- The last gear of a toy's lifting drive. It must drive normally, yet slip at about 130 mN m if a child holds the toy.
- It turns loose on a sleeve of 2.3 mm radius. Datum: z = 0 at the front of the sleeve's flange, which is 5.6 mm in radius and 1.1 mm thick.
- On that face stand six conical dogs on a 4.3 mm radius: 1.1 mm in radius at the foot, 0.68 at the top, 0.6 high.
- A spring pushes toward the flange with 11 N: inside diameter 6.8 mm, outside 8.2 mm, rear end at z = 1.5.
- Driving pinion, 10.5 mm away: 10 teeth, module 0.5, shift +0.25, z -1.7 to 3.1. A larger wheel behind it ends at z = -1.7.
- Speed 6 rpm; teeth greased, dogs dry.
- Needed: 200,000 a year.

32 teeth on 10.5 mm centres give the stage its 3.2 to 1; a shift of -0.25 matches the pinion. At slip the teeth carry 130 / 8 = 16 N.

I make the rim 4 mm wide, from z = -1 to 3. When the gear climbs the dogs it moves 0.6 mm forward and still has 3.5 mm in mesh. With a form factor near 0.35 the root stress is then 16 / (3.5 × 0.5 × 0.35) = 26 MPa, under half of acetal's strength.

The rim is wider than the clutch needs, so I hollow it from both sides round a 1.5 mm web. The flange sinks into the rear recess, which saves length along the shaft. The web has six dimples that match the dogs with 0.02 mm of play, so there is little backlash at the crank.

A hub of 3.25 mm radius stands 1.4 mm out of the web. It lengthens the bearing on the sleeve to 2.9 mm and centres the spring. The gate is on the rim's face, clear of the teeth.

The part in CadQuery (millimetres):

```python
"""Lift gear, along z from the rear face of its rim, which lies at z = -1 in the brief.
Slips at about 130 mN m, twice what the lift takes in normal use: at mid stroke that is 15 N on whatever holds the lift, a finger included."""

import math
import cadquery as cq

MODULE, SHIFT, BACKLASH = 0.5, 0.25, 0.1
WHEEL = 32
LIFT_GEAR_T = 4
DOGS = 6
LIFT_DOGS = (4.3, 1.1, 0.68, 0.6)
LIFT_WEB = 1.5
FLANGE_R, FLANGE_T, FLANGE_PROUD, BARREL_R = 5.6, 1.1, 0.1, 2.3  # a flange lies in a recess of its gear


def polar(r, degrees):
    return r * math.cos(math.radians(degrees)), r * math.sin(math.radians(degrees))


def teeth(count, shift=0.0, backlash=BACKLASH):
    """The outline of a 20 degree involute gear, with a tooth on +x."""
    pressure, pitch_r = math.radians(20), count * MODULE / 2
    base, root, tip = pitch_r * math.cos(pressure), pitch_r - MODULE * (1.25 - shift), pitch_r + MODULE * (1 + shift)
    thick = MODULE * (math.pi / 2 + 2 * shift * math.tan(pressure)) - backlash / 2
    middle = (base + tip) / 2

    def half(r):
        roll = math.acos(base / max(r, base))
        return math.degrees(thick / 2 / pitch_r + math.tan(pressure) - pressure - math.tan(roll) + roll)

    wire = cq.Workplane("XY").moveTo(*polar(root, -half(root)))
    for k in range(count):
        at = 360 * k / count
        if k:
            wire = wire.lineTo(*polar(root, at - half(root)))
        wire = (
            wire.lineTo(*polar(base, at - half(base)))
            .threePointArc(polar(middle, at - half(middle)), polar(tip, at - half(tip)))
            .lineTo(*polar(tip, at + half(tip)))
            .threePointArc(polar(middle, at + half(middle)), polar(base, at + half(base)))
            .lineTo(*polar(root, at + half(root)))
        )
    return wire.close()


def dogs(size, z, play=0.0):
    circle, foot, top, height = size
    dog = cq.Solid.makeCone(foot + play, top + play, height + play)
    return (
        cq.Workplane("XY", origin=(0, 0, z))
        .polarArray(circle, 0, 360, DOGS)
        .eachpoint(lambda loc: dog.moved(loc), True)
    )


size = LIFT_DOGS
web = LIFT_WEB
width = LIFT_GEAR_T

seat, recess = FLANGE_T - FLANGE_PROUD, FLANGE_R + 0.3

rim = teeth(WHEEL, -SHIFT).moveTo(0, 0).circle(recess).extrude(width)
disc = cq.Workplane("XY", origin=(0, 0, seat)).circle(recess + 0.5).extrude(web)
boss = cq.Workplane("XY", origin=(0, 0, seat + web)).circle(BARREL_R + 0.95).extrude(1.4)
bore = cq.Workplane("XY").circle(BARREL_R + 0.08).extrude(width)

piece = rim.union(disc).union(boss).cut(bore)
for dog in dogs(size, seat, 0.02).vals():
    piece = piece.cut(cq.Workplane(obj=dog))

result = piece
```
